- The handle of a vacuum lifter: it is held in one hand, carries the load and leads the air.
- Datum: rim of the tube adapter above, z = 0, x toward the trigger.
- The adapter has a 78 mm bore with three bayonet ledges at z = 7 mm, entries 42 degrees wide and slots 85 mm across. Above them a 75.4 mm bore takes a 70 x 3 mm O-ring.
- Below, an 8 mm tilt pin crosses at z = -192 mm in a slot 32.6 mm wide. Air leaves there on both sides, sealed by 31 x 3 mm O-rings.
- The control valve lies along x at z = -75 mm: an M28 x 1 seat screwed in from the trigger side, a 26 mm disc with 9 mm stroke, and a 23 mm port behind it.
- In front, the trigger turns on a 3 mm pin at x = 13, z = -52 mm. A hover adjuster, 18 mm with a 22 mm head, lies along x at z = -112 mm, and a 3 mm cross pin keeps it in.
- Round the top sits a band 102 mm across, held by two 3.5 mm tapping screws; a third holds the catch that locks the bayonet. The suction head tilts by 90 degrees between stops on the foot.
- Load 360 N, vacuum to -600 mbar, dusty air.
- 40 a year.

Load and air follow the same path, from the tube through the hand to the tilting foot, so one hollow body does both. Its ducts cross and bend. A mould would need split shells and cores, too much for 40 a year. Sintered PA12 makes it in one piece, and paint closes the pores.

At the top, three lugs 40 degrees wide and 84.4 mm across rest on the adapter's ledges. Together they bear on about 270 mm2, so 360 N gives 1.3 MPa. The O-ring groove above is 70.6 mm in diameter and squeezes the ring to 2.4 mm.

Where the hand closes, the section is oval, about 47 x 39 mm. Its walls are 2.5 to 3 mm around the chamber behind the port, and thin to about 2 mm at the rear corners of the 32 mm wide chamber in front of it. A 2 mm hole bleeds air into the head's side, to free the load once the port is shut.

The foot is 32 mm wide. Air leaves around a 14 mm hub on three spokes, which carries the pin. The valve's thread is tapped and the pin seats are reamed after sintering.

The part in build123d (millimetres):

```python
"""Grip."""

import math
from build123d import *

X, Y, Z = Vector(1, 0, 0), Vector(0, 1, 0), Vector(0, 0, 1)
UP = (Align.CENTER, Align.CENTER, Align.MIN)
DOWN = (Align.CENTER, Align.CENTER, Align.MAX)
SIDES = (1, -1)
GASKET_T = 1
GROOVE_WIDTH = 4
CUP, CREASE_Z, CREASE_TILT = 102, -17, 15
SPIGOT_FOOT, SPIGOT_NECK, SPIGOT, SPIGOT_GROOVE, SPIGOT_RING_Z, SPIGOT_TOP = 86, 77.4, 75, 70.6, 20, 26
BAYONET = 84.4
BAYONET_Z = (7, 13)
BAYONET_ANGLES = range(40, 360, 120)
BAYONET_LUG = 40
BAYONET_PLAY = 0.3
FILTER_WINDOW = 64
CATCH_FOOT = -27
CATCH_ROOT = -18
CUP_SCREWS = [(62, -13), (-62, -13), (0, (CATCH_FOOT + CATCH_ROOT) / 2)]  # angle, height
CUP_SCREW_SEAT = 48
GRIP_SECTIONS = [(0, CREASE_Z, CREASE_TILT, 52.4, 50.6), (-3, -29, 13, 42, 39), (-7, -44, 9, 31.5, 27), (-12, -62, 4, 26, 21),
                 (-19, -85, 0, 23.5, 19.5), (-30, -112, 0, 22.5, 19), (-40, -136, 0, 22, 18.5), (-43, -152, 0, 20, 16.5), (-44, -164, 0, 15, 12)]
FUNNEL_SECTIONS = [*((0, z, 0, FILTER_WINDOW / 2, FILTER_WINDOW / 2) for z in (SPIGOT_TOP + 1, 4)), (0, -4, 0, 29.5, 29.5), (-5, -28, 13, 28, 27), (-12, -38.5, 9, 20, 18)]
KNUCKLE_DUCT = [(-22, -96), (-22, -123), (-31, -134), (-33, -152), (-7, -180), (-12, -200), (-53, -172), (-53, -134), (-42, -119), (-42, -103), (-39, -96)]
KNUCKLE_DUCT_WIDTH, GRIP_WALL = 21, 3
TILT_Z = -192
KNUCKLE = 44
KNUCKLE_WIDTH = 32
TILT_HUB = 14
TILT_WINDOW = 27
TILT_GROOVE = 39.4
TILT_DOVETAIL = (31.2, 32.4)
TILT_GROOVE_DEPTH = 2.1
TILT_PIN = 8
HEEL, INSTEP = Vector(-63, 0, 14), Vector(-26, 0, 46)  # from the tilt axis
VALVE_Z, VALVE_PORT, VALVE_FRONT, VALVE_STROKE, VALVE_ROOM, VALVE_WALL = -75, 23, -12, 9, 32, 2
SHUTTLE_T = 2
SHUTTLE_BACK = VALVE_FRONT - GASKET_T - SHUTTLE_T
VALVE_REAR = SHUTTLE_BACK - GASKET_T - VALVE_STROKE
TUBE_DUCT = [(VALVE_REAR, VALVE_Z), (VALVE_FRONT, VALVE_Z), (VALVE_FRONT, -58), (-6, -50), (-6, -22), (VALVE_REAR, -22)]
HEAD_DUCT = [(-70, -62), (VALVE_REAR - VALVE_WALL, -62), (VALVE_REAR - VALVE_WALL, -93), (-14, -93), (-14, -98), (-70, -98)]
VALVE_SEAT = 28
VALVE_SEAT_PITCH = 1
VALVE_SEAT_DEPTH = 6
VALVE_SEAT_FLANGE = 30
SPRING = 12
SPRING_SEAT = -37
TRIGGER_PIVOT = Vector(13, 0, -52)
TRIGGER_WIDTH = 16
TRIGGER_ROOF = -46
TRIGGER_FLOOR = -4
TRIGGER_RECESS = [(30, TRIGGER_ROOF), (7, TRIGGER_ROOF), (2, -60), (TRIGGER_FLOOR, -88), (TRIGGER_FLOOR, -96.5), (30, -96.5)]
BLEED, BLEED_AT = 2, Vector(TRIGGER_FLOOR, 0, -94.5)
SMALL_PIN = 3
ADJUSTER_Z = -112
ADJUSTER = 18
ADJUSTER_HEAD = 22
ADJUSTER_WAIST = 15
ADJUSTER_SEAT = -12
ADJUSTER_PIN_X = -19
ADJUSTER_END = -22
ADJUSTER_PIN_AT = Vector(ADJUSTER_PIN_X, 0, ADJUSTER_Z + (ADJUSTER_WAIST + SMALL_PIN) / 2 + 0.2)
SHELL_SCREW, SHELL_SCREW_LENGTH, SHELL_SCREW_RECESS = 2.9, 6.5, 2.6
HEEL_SCREW = (-57.5, -171)


def facing(at, way, across=None):
    """A place whose z axis points along way."""
    return Location(Plane(origin=at, z_dir=way, x_dir=across))


def section(points):
    """The half section of a round piece, from (diameter, height) pairs."""
    with BuildSketch(Plane.XZ) as sketch:
        Polygon(*[(d / 2, z) for d, z in points], align=None)
    return sketch.sketch


def step(d, z0, z1, first=0.0, last=0.0):
    """One diameter of a half section from z0 to z1, with a chamfer at either end (negative in a bore)."""
    way = math.copysign(1, z1 - z0)
    return ([(d - 2 * first, z0), (d, z0 + way * abs(first))] if first else [(d, z0)]) + ([(d, z1 - way * abs(last)), (d - 2 * last, z1)] if last else [(d, z1)])


def round_piece(points):
    with BuildPart() as part:
        revolve(section(points), Axis.Z)
    return part.part


def side_view(points, width, radius=0.0):
    """An outline in x and z, extruded to both sides of y = 0."""
    with BuildPart() as part:
        with BuildSketch(Plane.XZ) as sketch:
            Polygon(*points, align=None)
            if radius:
                fillet(sketch.vertices(), radius)
        extrude(amount=width / 2, both=True)
    return part.part


def tilted(x, z, tilt):
    return Plane((x, 0, z), x_dir=X.rotate(Axis.Y, tilt), z_dir=Z.rotate(Axis.Y, tilt))


def lofted(sections, ruled=False):
    with BuildPart() as part:
        for x, z, tilt, a, b in sections:
            with BuildSketch(tilted(x, z, tilt)):
                Ellipse(a, b)
        loft(ruled=ruled)
    return part.part


def on_knuckle(point, side):
    """Where a line from point touches the knuckle."""
    return (point.normalized() * (KNUCKLE / 2)).rotate(Axis.Y, side * math.degrees(math.acos(KNUCKLE / 2 / point.length)))


def xz(points):
    return [(p.X, p.Z + TILT_Z) for p in points]


CUP_SCREW_PLACES = [facing(Vector(CUP_SCREW_SEAT, 0, z).rotate(Axis.Z, a), X.rotate(Axis.Z, a)) for a, z in CUP_SCREWS]
HEEL_SCREW_PLACE = facing((HEEL_SCREW[0], SHELL_SCREW_RECESS - KNUCKLE_WIDTH / 2, HEEL_SCREW[1]), -Y)
CREASE = tilted(0, CREASE_Z, CREASE_TILT)
VALVE_AXIS, ADJUSTER_AXIS, TILT_AXIS = facing(Z * VALVE_Z, X), facing(Z * ADJUSTER_Z, X, Z), facing(Z * TILT_Z, Y)


def shell_screw_hole():
    pilot = -SHELL_SCREW_LENGTH - 1
    return round_piece([(0, pilot), *step(0.75 * SHELL_SCREW, pilot, 0), *step(2.1 * SHELL_SCREW, 0, 6), (0, 6)])


def sectors(d, z0, z1, start, angle):
    """A sector at each of the bayonet's lugs, from start degrees past the lug's first edge."""
    with BuildPart() as part:
        revolve(section([*step(d, z0, z1), *step(SPIGOT - 1, z1, z0)]), Axis.Z, angle)
    return [part.part.rotate(Axis.Z, a + start) for a in BAYONET_ANGLES]


with BuildPart() as spigot:
    low = SPIGOT_RING_Z - GROOVE_WIDTH / 2
    revolve(section([(0, -40), *step(SPIGOT_FOOT, -40, -BAYONET_PLAY, 0, 0.5), *step(SPIGOT_NECK, -BAYONET_PLAY, BAYONET_Z[1]), *step(SPIGOT, BAYONET_Z[1], low),
                     *step(SPIGOT_GROOVE, low, low + GROOVE_WIDTH), *step(SPIGOT, low + GROOVE_WIDTH, SPIGOT_TOP, 0, 1), (0, SPIGOT_TOP)]), Axis.Z)
    split(bisect_by=CREASE.offset(-2))
    add(sectors(BAYONET, *BAYONET_Z, 0, BAYONET_LUG))
with BuildPart() as foot:
    add(side_view(xz([HEEL + Z * 30, HEEL, on_knuckle(HEEL, -1), on_knuckle(INSTEP, 1), INSTEP]), KNUCKLE_WIDTH))
    fillet(foot.edges().filter_by(Axis.Y).group_by(Axis.X)[0].sort_by(Axis.Z)[0], 14)
    with Locations(TILT_AXIS):
        Cylinder(KNUCKLE / 2 - 0.02, KNUCKLE_WIDTH)
with BuildPart() as hollow:
    add(lofted([(x, z, tilt, a - GRIP_WALL, b - GRIP_WALL) for x, z, tilt, a, b in GRIP_SECTIONS[3:6]], ruled=True))
    add(side_view(HEAD_DUCT, CUP), mode=Mode.INTERSECT)
    with Locations(VALVE_AXIS * Pos(0, 0, SPRING_SEAT + 1.5)):  # leaves a boss for the spring
        Cylinder(SPRING / 2 + 1.6, 10, align=DOWN, mode=Mode.SUBTRACT)
with BuildPart() as part:
    add(lofted(GRIP_SECTIONS))
    add(spigot.part)
    add(foot.part)
    add(lofted(FUNNEL_SECTIONS, ruled=True), mode=Mode.SUBTRACT)
    add(hollow.part, mode=Mode.SUBTRACT)
    add(side_view(KNUCKLE_DUCT, KNUCKLE_DUCT_WIDTH, 1.5), mode=Mode.SUBTRACT)
    add(side_view(TRIGGER_RECESS, TRIGGER_WIDTH + 0.8), mode=Mode.SUBTRACT)
    with Locations(ADJUSTER_AXIS * Pos(0, 0, ADJUSTER_SEAT)):
        add(round_piece([(0, 20), *step(ADJUSTER_HEAD + 1, 20, 0), *step(ADJUSTER, 0, ADJUSTER_END - ADJUSTER_SEAT - 1, -0.6), (0, ADJUSTER_END - ADJUSTER_SEAT - 1)]), mode=Mode.SUBTRACT)
    with Locations(facing(BLEED_AT, X)):  # frees the head once the port is shut, and lets the load sink if the air fails
        Cylinder(BLEED / 2, 12, align=DOWN, mode=Mode.SUBTRACT)
    with Locations(VALVE_AXIS * Pos(0, 0, SPRING_SEAT)):
        Cylinder(SPRING / 2 + 0.4, 5, align=UP, mode=Mode.SUBTRACT)
    with Locations(VALVE_AXIS * Pos(0, 0, VALVE_REAR)):
        Cylinder(VALVE_PORT / 2, VALVE_WALL + 1, align=DOWN, mode=Mode.SUBTRACT)
        Cylinder(VALVE_ROOM / 2, VALVE_FRONT - VALVE_REAR, align=UP, mode=Mode.SUBTRACT)
    add(side_view(TUBE_DUCT, VALVE_ROOM), mode=Mode.SUBTRACT)
    with Locations(VALVE_AXIS * Pos(0, 0, VALVE_FRONT)):
        Cylinder((VALVE_SEAT - VALVE_SEAT_PITCH) / 2, VALVE_SEAT_DEPTH, align=UP, mode=Mode.SUBTRACT)  # the thread's core
        with Locations(Z * VALVE_SEAT_DEPTH):
            Cylinder(VALVE_SEAT_FLANGE / 2 + 0.3, 30, align=UP, mode=Mode.SUBTRACT)
    with Locations(facing(TRIGGER_PIVOT, Y), facing(ADJUSTER_PIN_AT, Y)):
        Cylinder(SMALL_PIN / 2, 60, mode=Mode.SUBTRACT)
    with Locations(TILT_AXIS):  # the air leaves the knuckle sideways, round a hub on three spokes
        Cylinder(TILT_WINDOW / 2, KNUCKLE_WIDTH, mode=Mode.SUBTRACT)
        Cylinder(TILT_HUB / 2, KNUCKLE_WIDTH)
    for angle in (15, 115, 275):
        with Locations(facing(Z * TILT_Z, X.rotate(Axis.Y, -angle), Y)):
            Box(KNUCKLE_WIDTH, 3.5, TILT_WINDOW / 2 + 1, align=UP)
    with Locations(TILT_AXIS):
        Cylinder(TILT_PIN / 2 + 0.05, KNUCKLE_WIDTH, mode=Mode.SUBTRACT)
    with Locations(*[facing((0, s * KNUCKLE_WIDTH / 2, TILT_Z), Y * -s) for s in SIDES]):
        add(round_piece([*step(TILT_GROOVE, 0, TILT_GROOVE_DEPTH), (TILT_DOVETAIL[0], TILT_GROOVE_DEPTH), (TILT_DOVETAIL[1], 0)]), mode=Mode.SUBTRACT)
    with Locations(*CUP_SCREW_PLACES):
        Cylinder(1.4, 15.5, align=DOWN, mode=Mode.SUBTRACT)
    add(HEEL_SCREW_PLACE * shell_screw_hole(), mode=Mode.SUBTRACT)

result = part.part
```
